- Job: the centre of a five-legged rolling stand. It sets the legs' angles and props their inner ends.
- Datum: the stand's upright axis, and the legs' underside.
- Legs: five, 72° apart, 32 × 32 mm in section with 2.5 mm corners. Their square-cut ends stand 25 mm from the axis.
- Below: a flat tie plate, screwed to the legs' undersides.
- Above: a 32 × 64 mm post standing on the legs' top level, at 32 mm. Two M8 screws come up from the tie plate into it, 16 mm each side of the axis, with one leg square to their line.
- Load: up to 330 N upward at one wheel, 260 mm beyond the leg's end. It presses the top of that end inward.
- Indoors, wiped floors. 100 a year.

Five leg ends at 25 mm call for a regular pentagon with its flats at that distance. Each side is 36.3 mm long. Rounding the corners to 3 mm leaves 32 mm flat, just the leg's width.

The height equals the leg's 32 mm, so the post bears on hub and legs together. A loaded wheel gives 330 N × 0.26 m = 86 N·m. Over roughly 35 mm between the top of the hub and the tie plate, that is about 2.5 kN of thrust, which a solid block takes easily.

The two M8 screws pass through plain 9 mm holes. At 16 mm from the axis they leave just over 5 mm of wall to the nearest flat.

I mill it from sawn S235 in two set-ups and zinc plate it. Steel is cheap, takes the screws' clamping without settling, and puts its half kilogram low in the stand.

The model, in CadQuery:

```python
"""Hub."""

import math

import cadquery as cq

CLEAR = {2.5: 2.9, 3: 3.4, 4: 4.5, 5: 5.5, 6: 6.6, 8: 9}
PROFILE = 32
LEGS = 5
HUB_FLAT, HUB_CORNER_R = 25, 3
POST_CORES = ((0, -PROFILE / 2), (0, PROFILE / 2))


hub = (
    cq.Workplane("XY")
    .polygon(LEGS, 2 * HUB_FLAT / math.cos(math.pi / LEGS))
    .extrude(PROFILE)
    .rotate((0, 0, 0), (0, 0, 1), 180 / LEGS)
    .edges("|Z")
    .fillet(HUB_CORNER_R)
)
hub = (
    hub.faces(">Z")
    .workplane(origin=(0, 0, PROFILE))
    .pushPoints(POST_CORES)
    .hole(CLEAR[8])
)

result = hub
```
